A compass's prism rides on a flat slide, and this part keeps that slide in its channel, guides it and gives it friction. From the channel's floor outward come the slide, 1.8 mm thick with a slot 2.8 mm wide, and a DIN 137 M2.5 spring washer to be squeezed to 0.45 mm; inward there is 3.6 mm of brass with an M2 thread, and behind it a spring that must not be touched. When the prism is folded away, its housing comes to rest on this part, 3.45 mm above the floor, with a sighting groove 3.2 mm wide over the middle of it; the slide's 3 mm of upward travel also ends against it; the compass is used outdoors, and 1,500 of these parts are needed a year.

A plain screw would clamp the slide harder with every turn. This one has a shoulder that bottoms on the channel's floor, 1.8 + 0.45 = 2.25 mm long, so the washer always gets the same squeeze. The shoulder's 2.6 mm diameter runs in the slot with 0.2 mm of play and stops the slide.

The resting height of the folded prism leaves 3.45 − 2.25 = 1.2 mm for the head. At 5.5 mm diameter the head covers most of the washer and bridges the housing's groove: inside its 0.3 mm chamfer the flat top is 4.9 mm across, which leaves a landing up to (4.9 − 3.2) / 2 = 0.85 mm wide at each side. Its driver slot is 0.8 mm wide and only 0.5 mm deep, to leave metal below.

The M2 tail is 3.5 mm long and ends 0.1 mm inside the thread, clear of the spring behind, with a 1.1 mm relief under the shoulder. It is turned from C360 brass, blackened like its surroundings, and set with thread lock.

CAD program (FreeCAD, mm):

```python
"""Focus screw; z = 0 is the underside of its head, 2.25 mm above the channel's floor, and z points outward."""

import FreeCAD as App
import Part
from FreeCAD import Vector

PLAY = 0.1
EDGE = 0.3  # chamfers and broken edges
SLOT_DEPTH = 0.5
STUD_THREAD = 2
SHOULDER_D = 2.6
RELIEF = 1.1
DRIVER_W = 0.8
WASHER_GAP = 0.45
BRACKET_T = 6.4
WEB_T = 4.6
POCKET_T = 1
FOCUS_HEAD_D = 5.5
FOCUS_HEAD_H = 1.2
FOCUS_SHOULDER = WASHER_GAP + BRACKET_T - WEB_T
FOCUS_TAIL = WEB_T - POCKET_T - PLAY


def threaded_end(d, length):
    """A thread that points down from z = 0, with its relief and chamfer."""
    root = d * 3 / 8
    chamfer = d / 2 - root
    relief = Part.makeCylinder(root, RELIEF, Vector(0, 0, -RELIEF))
    thread = Part.makeCylinder(d / 2, length - RELIEF - chamfer, Vector(0, 0, chamfer - length))
    tip = Part.makeCone(root, d / 2, chamfer, Vector(0, 0, -length))
    return relief.multiFuse([thread, tip])


head = Part.makeCylinder(FOCUS_HEAD_D / 2, FOCUS_HEAD_H)
top_edges = [e for e in head.Edges if e.BoundBox.ZMin > FOCUS_HEAD_H / 2]
head = head.makeChamfer(EDGE, top_edges)

slot = Part.makeBox(2 * FOCUS_HEAD_D, DRIVER_W, SLOT_DEPTH,
                    Vector(-FOCUS_HEAD_D, -DRIVER_W / 2, FOCUS_HEAD_H - SLOT_DEPTH))
shoulder = Part.makeCylinder(SHOULDER_D / 2, FOCUS_SHOULDER, Vector(0, 0, -FOCUS_SHOULDER))
tail = threaded_end(STUD_THREAD, FOCUS_TAIL).translated(Vector(0, 0, -FOCUS_SHOULDER))

screw = head.cut(slot).multiFuse([shoulder, tail]).removeSplitter()

result = screw
Part.show(result)
```
